This part carries a hand-turned wheel gripper from its tilt bracket and must leave at least 250 mm clear round the wheel's axis, which is the datum. Under it stand six roller posts at 60 degree steps on a 171 mm radius, one of them straight behind the axis, each with an 8.4 mm pilot 2 mm long and an M5 thread, and a 63.5 mm wide spacer block 430 to 487 mm behind the axis, with M5 threads at 457 and 479 mm (±24 mm) and a 6 mm dowel at 437 mm. On top sits the bracket's foot: M8 screws 187 mm behind (±38 mm) and 267 mm behind (±30 mm), and 6 mm dowels at 211 and 243 mm. Bending at the front screws reaches 110 N m, the rotor's plate turns 12.7 mm below and its air conduit passes only 1.6 mm below the tail, mass counts, and 10 are needed a year.

An open middle and a load taken from behind lead to a keyhole: a ring with a tail, in one plate. Two pieces screwed together would put a joint where the bending is highest.

The ring runs from 305 to 381 mm in diameter, so the posts stand in the middle of its band. The tail narrows from about 91 mm to 63.5 mm at the block, with 25 mm fillets at the neck.

It is 9.5 mm 6061-T6, laser-cut, then milled and anodised. At the front screws at least 55 mm of width remains beside the countersinks. With 110 N m that gives 132 MPa against a yield of about 240 MPa, even if nothing below helps.

The M8 heads are sunk into the lower face to keep the rotor's space free. The rear dowel fits a round hole. The front one has a 7 mm slot, so it fixes only the angle.

The part in CadQuery (millimetres):

```python
"""Upper ring."""

import math
import cadquery as cq

IN = 25.4
CLEAR = {5: 5.5, 8: 9}
SINK = 2.24  # head of an ISO 10642 screw, in diameters
PLAY = 0.04  # added to the slot's width, so that the dowel slips in
DOWEL_D = 6
THICK_PLATE = 9.53
RING_R, OPENING_R = 7.5 * IN, 6 * IN
TAIL_X, TAIL_W, TAIL_TAPER, NECK_R = -487, 2.5 * IN, 2.6, 25
TAIL_SCREWS = [(x, y) for x in (-479, -457) for y in (-24, 24)]
TAIL_DOWELS = [(-437, 0)]
POST_CIRCLE_R, POSTS = 171, 6
POST_PILOT_D = 8.5
POST_SEAT = 2.5
FOOT_BOLTS = [(x, side * y) for x, y in ((-267, 30), (-187, 38)) for side in (-1, 1)]
WEB_DOWELS_X = (-243, -211)
DOWEL_SLOT = (7, DOWEL_D + PLAY)  # in foot and ring: the rear dowel locates them, and the front one only clocks them


def tail_half(x):
    return TAIL_W / 2 + (x - TAIL_X) * math.tan(math.radians(TAIL_TAPER))


WEB_HOLE_XY, WEB_SLOT_XY = ((x, 0) for x in WEB_DOWELS_X)


def ring_blank():
    tail = (
        cq.Workplane("XY")
        .polyline([(TAIL_X, -TAIL_W / 2), (0, -tail_half(0)), (0, tail_half(0)), (TAIL_X, TAIL_W / 2)])
        .close()
        .extrude(THICK_PLATE)
    )
    neck = cq.selectors.BoxSelector((TAIL_X + 1, -RING_R, 0), (0, RING_R, THICK_PLATE))
    opening = cq.Workplane("XY").circle(OPENING_R).extrude(THICK_PLATE)
    return (
        cq.Workplane("XY")
        .circle(RING_R)
        .extrude(THICK_PLATE)
        .union(tail)
        .edges("|Z")
        .edges(neck)
        .fillet(NECK_R)
        .edges("|Z and <X")
        .fillet(2)
        .cut(opening)
    )


def ring_plate(blank):
    """The plate with its holes for the posts and the spacer block: z = 0 is the face toward the rotor."""
    return (
        blank.faces(">Z")
        .workplane(origin=(0, 0, THICK_PLATE))
        .polarArray(POST_CIRCLE_R, 0, 360, POSTS)
        .cskHole(CLEAR[5], SINK * 5, 90)
        .faces(">Z")
        .workplane(origin=(0, 0, THICK_PLATE))
        .pushPoints(TAIL_SCREWS)
        .cskHole(CLEAR[5], SINK * 5, 90)
        .faces("<Z")
        .workplane(origin=(0, 0, 0))
        .polarArray(POST_CIRCLE_R, 0, 360, POSTS)
        .hole(POST_PILOT_D, POST_SEAT)
        .faces("<Z")
        .workplane(origin=(0, 0, 0))
        .pushPoints(TAIL_DOWELS)
        .hole(DOWEL_D)
    )


result = (
    ring_plate(ring_blank())
    .faces("<Z")
    .workplane(origin=(0, 0, 0))
    .pushPoints(FOOT_BOLTS)
    .cskHole(CLEAR[8], SINK * 8, 90)
    .faces("<Z")
    .workplane(origin=(0, 0, 0))
    .pushPoints([WEB_HOLE_XY])
    .hole(DOWEL_D)
    .faces("<Z")
    .workplane(origin=(0, 0, 0))
    .pushPoints([WEB_SLOT_XY])
    .slot2D(*DOWEL_SLOT)
    .cutThruAll()
)
```
